A suction duct is screwed over the inlet of a robot vacuum's blower. Any leak between the two wastes suction, so the joint needs a seal. Take the blower's flat top as datum.
- The inlet neck is 34 mm across and stands 3 mm up.
- The duct's flat underside lies at 1.4 mm and is 42 mm across round the neck, with a 34.4 mm hole.
- The pressure difference is up to 6 kPa.
- The blower vibrates; the joint is closed once, at assembly.
- Quantity: 100,000 a year.

Two flat faces with a fixed 1.4 mm between them call for a compressible ring. Foam 2 mm thick is squeezed to 70% of its height, enough to follow small errors in the gap without loading the duct's screws much.

The hole is 34.2 mm, so the ring drops over the 34 mm neck and is centred by it; no adhesive is needed to place it. The outside is 42 mm, the full width of the duct's underside, which gives a sealing band 3.9 mm wide. The neck also keeps suction from drawing the foam inward.

It is a plain ring cut from foam sheet on a steel-rule die.

The part in FreeCAD (millimetres):

```python
"""Blower seal."""

import FreeCAD as App
import Part
from FreeCAD import Vector


def disc(d, height):
    return Part.makeCylinder(d / 2, height, Vector(0, 0, 0))


thickness = 2
outer = disc(42, thickness)
inner = disc(34.2, thickness)

result = outer.cut(inner)
Part.show(result)
```
